Along each side of a pallet shuttle, the skirt and top cover need support between the ends. This part stands out from the side plate and gives it, four times per machine, so 1,200 a year.

Take the side plate's outer face as x = 0 and the belly as z = 0. The plate is 10 thick and has slots 10.2 wide and 25.2 high, centred at z 72 and 112. The skirt's inner face is at x 87, with M4 screws at z 55 and 140. The cover's underside is at z 158, with an M5 screw at x 6. A rail passes below, so keep above z 35.

Skirt and cover weigh less than 3 kg each. Beyond that there are only knocks in handling.

The load is small, but three screws must enter the edges, and that sets the thickness: 10 mm S235 plate leaves 3 mm beside an M4 thread and 2.5 mm beside an M5. Laser cutting gives the whole outline, and the edges are then drilled and tapped.

The rib fills the space it is given, 87 mm wide and from z 35 to 158. Two tabs, 25 mm high and 8 mm long, set its place and keep it square while it is welded to the side plate.

A window of 55 x 91 mm takes out about 0.4 kg of 0.87. The strip left at the outside is 19 mm wide, because the M4 threads' core holes run 13.1 mm deep; the top strip is as wide. The strip against the side plate is 13 mm wide and takes the M5 thread. The small rib can be tumbled to break its edges.

The model, in CadQuery:

```python
"""Rib, lying flat: x runs out from the side plate, y up from the belly, z through the thickness."""

import cadquery as cq

WIDTH, HEIGHT = 1000, 160
STEP_H = 35
PLATE = 10
SHEET = 3
COVER = 2
DECK = HEIGHT - COVER  # top of the chassis
BULKHEAD_Y = 492
SIDE_X = 400
RIB_Y = 180
FLANK_X = SIDE_X + PLATE
SKIRT_X = WIDTH / 2 - SHEET
TAB = 25
TAB_L = 8
TAB_Z = (72, 112)
WINDOW_R = 10
COVER_SCREWS = [(416, RIB_Y), (455, BULKHEAD_Y + PLATE / 2)]  # on a rib, on a bulkhead
SKIRT_SCREW_Z = (55, 140)
PITCH = {3: 0.5, 4: 0.7, 5: 0.8, 6: 1, 8: 1.25, 10: 1.5, 12: 1.75}  # ISO metric coarse
CORE = {3: 2.5, 4: 3.3, 5: 4.2, 6: 5, 8: 6.8, 10: 8.5, 12: 10.2}


def window(x0, x1, y0, y1):
    """A rounded window through the plate, as a solid to cut."""
    return (
        cq.Workplane("XY")
        .center((x0 + x1) / 2, (y0 + y1) / 2)
        .rect(x1 - x0, y1 - y0)
        .extrude(PLATE)
        .edges("|Z")
        .fillet(WINDOW_R)
    )


def tapped(body, workplane, points, size, depth):
    """A blind thread, with its core drilled three pitches deeper."""
    return (
        body.copyWorkplane(workplane)
        .pushPoints(points)
        .hole(size, depth)
        .pushPoints(points)
        .hole(CORE[size], depth + 3 * PITCH[size])
    )


span = SKIRT_X - FLANK_X
tabs = [(-out, z + up * TAB / 2) for z in TAB_Z for out, up in ((0, -1), (TAB_L, -1), (TAB_L, 1), (0, 1))]

rib = (
    cq.Workplane("XY")
    .polyline([(0, STEP_H), *tabs, (0, DECK), (span, DECK), (span, STEP_H)])
    .close()
    .extrude(PLATE)
    .cut(window(13, span - 19, STEP_H + 13, DECK - 19))
)

top = cq.Workplane("ZX", origin=(COVER_SCREWS[0][0] - FLANK_X, DECK, PLATE / 2))
rib = tapped(rib, top, [(0, 0)], 5, 12)

end = cq.Workplane("YZ", origin=(span, 0, PLATE / 2))
rib = tapped(rib, end, [(z, 0) for z in SKIRT_SCREW_Z], 4, 11)

result = rib
```
